- Carries a row of up to thirteen small solenoid valves, feeds them all from one supply, and gives each its own hose outlet.
- Datum: middle of the row, at the front edge of the valves' seating plane; y to the rear, z up.
- Valves: 8 wide, 12 high, from y = 1 to 27. Two sealed 2 mm spigots, 3 long, point down at y = 8 (outlet) and y = 18 (supply). Their pins stand up at the rear.
- A flat strap, 9 wide, crosses the valves' tops at y = 5.5. It holds them down and also carries the whole unit from frames at x = ±78. M3 screws.
- A circuit board lies on the tops from y = 11 to 39 and is 128 wide. M3 screws at y = 21.
- Outlets: M3 hose fittings with 3 mm threads and 4.5 mm hexagons, facing forward.
- Supply, sensor or relief valve: M8 fittings with 6 mm threads, one at each end.
- Air up to 4 bar, sometimes damp.
- 4,500 a year.

Valves 8 mm wide set the pitch: 8.4 mm leaves 0.4 between them, and thirteen fit in a 110 mm trough. The block is 128 x 28 mm, milled from 6061. At both ends a post 9 mm wide stands level with the valves' tops, so strap and board lie flat on posts and valves alike. Each post has M3 threads at y = 5.5 and 21.

Under the seats the body is 14 mm thick. One gallery runs the whole length below y = 18, drilled 6.75 mm from both ends. This is also the tapping size for the M8 fittings, so one drill does both.

Each station has two 2 mm ports. The rear one drops into the gallery; the front one meets an M3 outlet drilled from the front, which ends 4.6 mm short of the gallery. The passages stay bare, since 6061 stands damp air well.

CAD program (FreeCAD, mm):

```python
"""Manifold. Here z counts from its underside, so the valves' seating plane, the brief's datum, is at z = 14."""

import FreeCAD as App
import Part
from FreeCAD import Vector

DOWN = Vector(0, 0, -1)
BACK = Vector(0, 1, 0)
SIDES = (-1, 1)
PITCH = {2: 0.4, 2.5: 0.45, 3: 0.5, 4: 0.7, 5: 0.8, 8: 1.25}  # ISO 261 coarse
MANIFOLD_HALF, MANIFOLD_W, MANIFOLD_H, VALVE_H, TROUGH_HALF = 64, 28, 14, 12, 55
PORT_A = 8
PORT_P = 18
GALLERY_Z = 6.5
OUTLET_Z = 7
PILLAR_X = 59.5
STRAP_Y = 5.5
DRIVER_SCREW_Y = 21
MANIFOLD_TOP = MANIFOLD_H + VALVE_H
STATIONS = [(k - 6) * 8.4 for k in range(13)]


def slab(x0, x1, y0, y1, z0, z1):
    return Part.makeBox(x1 - x0, y1 - y0, z1 - z0, Vector(x0, y0, z0))


def rod(d, start, way, length):
    return Part.makeCylinder(d / 2, length, start, way)


def tap(d, start, way, depth, deep=None):
    """A threaded bore at its nominal diameter, with the tapping drill running on to deep."""
    core = rod(d - PITCH[d], start, way, deep or depth + 3 * PITCH[d])
    return rod(d, start, way, depth).fuse(core).removeSplitter()


holes = []
for x in STATIONS:
    holes.append(rod(2, Vector(x, PORT_A, MANIFOLD_H), DOWN, MANIFOLD_H - OUTLET_Z))
    holes.append(rod(2, Vector(x, PORT_P, MANIFOLD_H), DOWN, MANIFOLD_H - GALLERY_Z - 1))
    holes.append(tap(3, Vector(x, 0, OUTLET_Z), BACK, 4.5, deep=PORT_A + 2))
for s in SIDES:
    holes.append(tap(3, Vector(s * PILLAR_X, STRAP_Y, MANIFOLD_TOP), DOWN, 8))
    holes.append(tap(3, Vector(s * PILLAR_X, DRIVER_SCREW_Y, MANIFOLD_TOP), DOWN, 6))
    holes.append(tap(8, Vector(s * MANIFOLD_HALF, PORT_P, GALLERY_Z), Vector(-s, 0, 0), 8, deep=MANIFOLD_HALF + 1))

manifold = slab(-MANIFOLD_HALF, MANIFOLD_HALF, 0, MANIFOLD_W, 0, MANIFOLD_TOP)
manifold = manifold.cut(slab(-TROUGH_HALF, TROUGH_HALF, 0, MANIFOLD_W, MANIFOLD_H, MANIFOLD_TOP))
manifold = manifold.cut(holes).removeSplitter()

result = manifold
Part.show(result)
```
